This plate is the backbone of a tilting camera head. Depth runs inwards from its outer face; (y, z) are from the tilt axis, z towards the lens.

- Hub: flange 37 x 3, seated at depth 2.5 from inside; four M2 threads on a 32 circle, at 45 degrees.
- Arm: a fixed boss, 26 across, enters by 1.8. The arm's frame is 4.1 away, with fixed stops, 3.5 high, between radii 12 and 18. Their near flanks stand 99 degrees down from level ahead and 144 up from it; the lens tilts from 90 down to 135 up. A felt seal rubs from radius 19 to 25.
- Optics: M2 at (±21.3, 20), (±18.4, -13), depth 8.5.
- Motors: M1.6 at (-11.2, -29.3), (-3.8, -35.3), (4, -42), (-10, -49.4), depth 9.5.
- Shell: 1.7 mm screws at (25.2, 49.5), (-25.2, 53.8), (±21, -54.5), into bosses at depth 3. Its opening is ±28.9 at the axis, ±24 at z -58, and ends at -65.8. The front is an arc of radius 67.5.
- Magnet 4 x 3 at (0, -23).

Load: 100 N at depth 32; 6 N m at the stops. Outdoors. 30,000 a year.

Everything in the head hangs on this plate, at many different depths. Die-cast A380 gives all these bosses in one shot, and only the screw holes are drilled and tapped afterwards. Paint protects it outdoors.

The wall is 2 thick, with a lip that follows the arched front. The hand's load makes 100 x 29.5 = 2,950 N mm at the hub. There a raised ring surrounds a 37.25 pocket, which centres the flange, and the floor is 2.5 thick. The hub's screws are sunk inside radius 19, so the felt runs on a flat face.

Bosses rise to the optics and the small motors. Each motor's pair is joined by a rib, and two low ribs stiffen the wall towards the lens. Bosses, ribs and pockets have 1 to 5 degrees of draft.

A lug on the outside, 3.5 high, meets the arm's stops and clears the frame by 0.6. At radius 16 it takes 6,000 / 16 = 375 N, about 45 MPa at its root.

CAD program (FreeCAD, mm):

```python
"""Side plate. X runs inwards along the tilt axis; the outer face is at x = -5, so a depth is x + 5."""

import math
import FreeCAD as App
import Part
from FreeCAD import Vector

HALF_W, HALF_D, HEIGHT, BODY_Z = 50.2, 30.35, 183.6, 7.5
ROWS = [(BODY_Z, 34.5, 12), (8.8, 39.7, 18), (12.4, 43.8, 23.3), (16, 45.9, 25.3), (24, 48.2, 27.3), (35, 49.4, 28.5), (58, 50.1, 29.7), (100, HALF_W, HALF_D),
        (122, 50, 30.2), (149, 49.3, 29.2), (160, 48.4, 28.1), (167, 47.1, 27.2), (171, 45.6, 26.4), (174.5, 43.6, 25.3), (178, 40, 23.6), (180.5, 35.5, 21.3),
        (182.2, 28, 17), (183.1, 18, 11), (HEIGHT, 5, 3)]  # height, half width, half depth
PLAN = [(1, 0), (0.996, 0.27), (0.982, 0.52), (0.952, 0.69), (0.882, 0.79), (0.76, 0.86), (0.55, 0.935), (0.28, 0.985), (0, 1)]  # a quarter of each section
SEAM = 0.1
DRAFT = 1
ARM_X = -6
TILT_Z = 116.5
STOP_R = (13.9, 18)
STOP_ANGLE = 18
STOP_GAP = 0.6
COVER_T = 1.5
HEAD_X = -5
HEAD_R = 67.5
HEAD_FILLET = 3
HEAD_RIM = 1.3
PLATE_T, PLATE_LIP_X = 2, -1.8
CORNER_SCREWS = [(25.2, 49.5), (-25.2, 53.8), (21, -54.5), (-21, -54.5)]
CORNER_SEAT_X, CORNER_BOSS_X = -3.5, -2
TILT_BEARING = (15, 16.9, 19.2, 21)
BOSS_WALL = 2.5
TILT_WHEEL_X = -23
FLANGE_D = 37
FLANGE_S = (-23.5, -20.5)
HUB_PCD = 32
TAB_T = 1.6
FRAME_X = ARM_X - COVER_T - TAB_T
TILT_HOME_R = 23
WELLS = [(y * s, z) for y, z in ((21.3, 20), (18.4, -13)) for s in (1, -1)]
WELL_X = 3.5
RODS = [(-8.5, -7.5), (8.5, 7.5)]
FOCUS_Z = -32
TONGUE_AT = -3
UNIT_X = 10
UNIT_D = 10
UNIT_T = 0.5
UNIT_LENGTHS = (11, 19)
NUTS_AT = (5.2, UNIT_LENGTHS[1] / 2)  # how far along its screw each small motor's nut stands at mid-travel
FOCUS_UNIT = App.Placement(Vector(UNIT_X, RODS[0][1], FOCUS_Z + NUTS_AT[0]),
                           App.Rotation(Vector(1, 0, 0), Vector(0, -1, 0), Vector(0, 0, -1), "ZXY"))
FILTER_UNIT = App.Placement(Vector(UNIT_X, TONGUE_AT + NUTS_AT[1], -45.7),
                            App.Rotation(Vector(1, 0, 0), Vector(0, 0, 1), Vector(0, -1, 0), "ZXY"))
UNIT_BASE, UNIT_HOLES = -UNIT_D / 2 - UNIT_T, {length: [(3.7, 2.5), (-3.7, length - 2.5)] for length in UNIT_LENGTHS}
UNIT_SCREWS = [tuple(u.multVec(Vector(0, y, z)))[1:] for u, length in zip((FOCUS_UNIT, FILTER_UNIT), UNIT_LENGTHS) for y, z in UNIT_HOLES[length]]
M2 = 2
M2_CLEAR = 2.2
M2_SINK = 4.5
TAPPING_CLEAR = 1.9


def tan(degrees):
    return math.tan(math.radians(degrees))


def polar(r, degrees):
    return r * math.cos(math.radians(degrees)), r * math.sin(math.radians(degrees))


def rect(x0, x1, y0, y1):
    return [(x0, y0), (x1, y0), (x1, y1), (x0, y1)]


def band(a, b, r):
    """The outline of a straight band from a to b, r wide to each side, listed anticlockwise."""
    length = math.dist(a, b)
    u, v = -(b[1] - a[1]) * r / length, (b[0] - a[0]) * r / length
    return [(a[0] - u, a[1] - v), (b[0] - u, b[1] - v), (b[0] + u, b[1] + v), (a[0] + u, a[1] + v)]


def inset_outline(points, inset):
    """A convex outline, listed anticlockwise, with each side moved inwards."""
    out = []
    for k, p in enumerate(points):
        before, after = points[k - 1], points[(k + 1) % len(points)]
        a, b = math.dist(before, p), math.dist(p, after)
        u = ((p[0] - before[0]) / a, (p[1] - before[1]) / a)
        v = ((after[0] - p[0]) / b, (after[1] - p[1]) / b)
        step = inset / (u[0] * v[1] - u[1] * v[0])
        out.append((p[0] + (v[0] - u[0]) * step, p[1] + (v[1] - u[1]) * step))
    return out


def pad(x, points, height, draft):
    """Extrudes an outline from the plane at x, narrowing by the draft."""
    base = [Vector(x, y, z) for y, z in points]
    top = [Vector(x + height, y, z) for y, z in inset_outline(points, abs(height) * tan(draft))]
    loops = [base, top]
    for k in range(len(base)):
        loops.append([base[k - 1], base[k], top[k], top[k - 1]])
    faces = [Part.Face(Part.makePolygon(loop + loop[:1])) for loop in loops]
    return Part.Solid(Part.Shell(faces))


def pins(x, points, d, height, draft=0):
    """Round bosses or holes that stand on the plane at x, narrowing by the draft."""
    out = []
    for y, z in points:
        if draft:
            pin = Part.makeCone(d / 2, d / 2 - abs(height) * tan(draft), abs(height))
        else:
            pin = Part.makeCylinder(d / 2, abs(height))
        pin.Placement = App.Placement(Vector(x, y, z), App.Rotation(Vector(0, 1, 0), math.copysign(90, height)))
        out.append(pin)
    return out


def sunk_holes(shape, x, points, depth):
    """Countersunk holes for M2, ISO 10642."""
    shape = shape.cut(pins(x, points, M2_CLEAR, depth))
    return shape.cut(pins(x, points, M2_SINK, math.copysign((M2_SINK - M2) / 2, depth), 45))


def round_roots(casting, x, radius=0.6):
    """Blends the bosses and ribs that stand on a wall."""
    walls = [f for f in casting.Faces if isinstance(f.Surface, Part.Plane) and abs(f.CenterOfMass.x - x) < 1e-4]
    wall = max(walls, key=lambda f: f.Area)
    outer = wall.OuterWire
    return casting.makeFillet(radius, [e for wire in wall.Wires if not wire.isSame(outer) for e in wire.Edges])


def even(rows, count):
    """Rows at even steps, on curves that pass through the given ones and never overshoot them."""
    steps = [math.dist(a[:2], b[:2]) for a, b in zip(rows, rows[1:])]
    rates = [[(v - u) / h for u, v in zip(a, b)] for a, b, h in zip(rows, rows[1:], steps)]
    slopes = [rates[0], *([2 * p * q / (p + q) if p * q > 0 else 0 for p, q in zip(a, b)] for a, b in zip(rates, rates[1:])), rates[-1]]
    out = []
    for i in range(count):
        s, k = i * sum(steps) / (count - 1), 0
        while k < len(steps) - 1 and s > steps[k]:
            s, k = s - steps[k], k + 1
        t, h = s / steps[k], steps[k]
        out.append([(1 + 2 * t) * (1 - t) ** 2 * a + t * (1 - t) ** 2 * h * p + t * t * (3 - 2 * t) * b + t * t * (t - 1) * h * q for a, b, p, q in zip(rows[k], rows[k + 1], slopes[k], slopes[k + 1])])
    return out


def skin_rows(inset):
    mid = (HEIGHT + BODY_Z) / 2
    return [(mid + (z - mid) * (1 - inset / (HEIGHT - mid)), a * (1 - inset / HALF_W), b * (1 - inset / HALF_D)) for z, a, b in even(ROWS, 44)]


def spline(points, tangents, knots):
    """The smooth cubic through points at the given knots, with the full tangent vectors at its two ends."""
    h = [b - a for a, b in zip(knots, knots[1:])]
    factors, rests = [0], [tangents[0]]
    for i in range(1, len(h)):
        before, after = h[i - 1], h[i]
        pivot = 2 * (before + after) - after * factors[-1]
        pull = (points[i] - points[i - 1]) * (3 * after / before) + (points[i + 1] - points[i]) * (3 * before / after)
        rests.append((pull - rests[-1] * after) * (1 / pivot))
        factors.append(before / pivot)
    slopes = [tangents[1]]
    for factor, rest in zip(factors[::-1], rests[::-1]):
        slopes.append(rest - slopes[-1] * factor)
    slopes = slopes[::-1]

    poles = [points[0], points[0] + slopes[0] * (h[0] / 3)]
    for i in range(1, len(h)):
        first = points[i] + slopes[i] * (h[i] / 3)
        second = points[i + 1] - slopes[i + 1] * (h[i] / 3)
        poles.append(first - (second - first) * (h[i - 1] / h[i]))
    poles += [points[-1] - slopes[-1] * (h[-1] / 3), points[-1]]
    curve = Part.BSplineCurve()
    curve.buildFromPolesMultsKnots(poles, [4] + [1] * (len(knots) - 2) + [4], knots, False, 3)
    return curve.toShape()


def section(plan, a, b, z, ways, x0, lean):
    """A smooth line through a plan of unit size, a wide and b deep, closed by a straight one. It leans along x for draft."""
    run = [0.0]
    for p, q in zip(plan, plan[1:]):
        run.append(run[-1] + math.hypot((q[0] - p[0]) * HALF_W, (q[1] - p[1]) * HALF_D))
    tangents = [Vector(x * a / HALF_W, y * b / HALF_D, lean * x * a / HALF_W) for x, y in ways]
    points = [Vector(x0 + x * a, y * b, z + lean * x * a) for x, y in plan]
    return Part.Wire([spline(points, tangents, run), Part.makeLine(points[-1], points[0])])


def head_skin(inset=0):
    """The head's outside, or the room that lies so far inside it. ROWS gives the whole product's skin by height above the table, with the lens looking down. It widens towards the arm, so that it leaves its mould."""
    start = HEAD_X - 2 - inset
    side = [((x * HALF_W - HEAD_X + 2) / (HALF_W - HEAD_X + 2), y) for x, y in PLAN[:-1]] + [(0.1, 1), (0, 1.003)]
    plan = side[::-1] + [(x, -y) for x, y in side[1:]]
    wires = []
    for z, a, b in skin_rows(inset):
        if z > TILT_Z - HEAD_R - 10:
            wires.append(section(plan, a - start, b, TILT_Z - z, [(1, -tan(0.8)), (-1, -tan(0.8))], start, tan(0.8)))
    return Part.makeLoft(wires, True, False, False, 8)


def stop_lug(elevation, inner, z=0):
    """A lug with radial flanks, about the tilt axis at height z."""
    corners = [polar(r, 180 - elevation + side * STOP_ANGLE / 2) for r, side in ((inner, -1), (STOP_R[1], -1), (STOP_R[1], 1), (inner, 1))]
    return [(y, z + up) for y, up in corners]


HUB_SCREWS = [polar(HUB_PCD / 2, a) for a in (45, 135, 225, 315)]


def head_sweep(depth=0):
    """The arched front, with its rounded edge at the arm."""
    reach, far = 64, 75
    x, radius, corner = HEAD_X + depth, HEAD_R - depth, HEAD_FILLET - depth
    start, end = Vector(x + corner, radius, 0), Vector(x, radius - corner, 0)
    middle = Vector(x + corner * (1 - math.sqrt(0.5)), radius - corner * (1 - math.sqrt(0.5)), 0)
    sides = Part.makePolygon([end, Vector(x, 0, 0), Vector(reach, 0, 0), Vector(reach, radius, 0), start])
    profile = Part.Face(Part.Wire(sides.Edges + [Part.Arc(start, middle, end).toShape()]))
    arch = profile.revolve(Vector(0, 0, 0), Vector(1, 0, 0), 180)
    below = Part.makeBox(reach - x, radius + 10, far, Vector(x, -radius / 2 - 5, -far))
    return arch.fuse(below).removeSplitter()


HOME_MAGNET, MAGNET_X = (0, -TILT_HOME_R), -3.4


def side_plate_casting():
    inner, flange_x = HEAD_X + PLATE_T, TILT_WHEEL_X - FLANGE_S[1]
    blank = Part.makeBox(PLATE_LIP_X - HEAD_X + 1, 70, 140, Vector(HEAD_X - 1, -35, -70))
    blank = blank.common(head_sweep())
    blank = blank.cut(head_sweep(PLATE_T))
    blank = blank.common(head_skin(HEAD_RIM + SEAM))
    blank = blank.cut(pins(HEAD_X, CORNER_SCREWS, 4, CORNER_SEAT_X - HEAD_X, 4))
    blank = blank.cut(pins(HEAD_X, CORNER_SCREWS, 4.5, 0.4, 45))
    # bosses and ribs
    bosses = pins(inner, CORNER_SCREWS, 4.4, CORNER_BOSS_X - inner, 5)
    bosses += pins(inner, [(0, 0)], FLANGE_D + 3.4, 2, 3)
    bosses += pins(inner, WELLS, 6.2, WELL_X - inner, 2)
    bosses += pins(inner, UNIT_SCREWS, 4.8, UNIT_X + UNIT_BASE - inner, 2)
    for a, b in (UNIT_SCREWS[:2], UNIT_SCREWS[2:]):
        bosses.append(pad(inner, band(a, b, 1.1), UNIT_X + UNIT_BASE - inner, 2))
    bosses += pins(inner, [HOME_MAGNET], 7.4, 2.6, 3)
    for y in (-9, 9):
        bosses.append(pad(inner, rect(y - 0.9, y + 0.9, 17, 52), 1.8, 3))
    blank = blank.multiFuse(bosses).removeSplitter()
    blank = round_roots(blank, inner)
    blank = blank.fuse(pad(HEAD_X, stop_lug(90, STOP_R[0]), FRAME_X + STOP_GAP - HEAD_X, DRAFT))
    blank = blank.cut(pins(inner + 2, [(0, 0)], FLANGE_D + 0.25, flange_x - inner - 2, 3))
    blank = blank.cut(pins(HEAD_X, [(0, 0)], TILT_BEARING[3] + 2 * BOSS_WALL + 1, 4, 3))
    return blank.cut(pins(MAGNET_X + 3, [HOME_MAGNET], 4.35, -3, 3))


side = side_plate_casting()
side = side.cut(pins(HEAD_X, CORNER_SCREWS, TAPPING_CLEAR, 4))
side = sunk_holes(side, HEAD_X, HUB_SCREWS, 3)
side = side.cut(pins(WELL_X, WELLS, M2, -5.8))
side = side.cut(pins(UNIT_X + UNIT_BASE, UNIT_SCREWS, 1.6, -5.8))

result = side
Part.show(result)
```
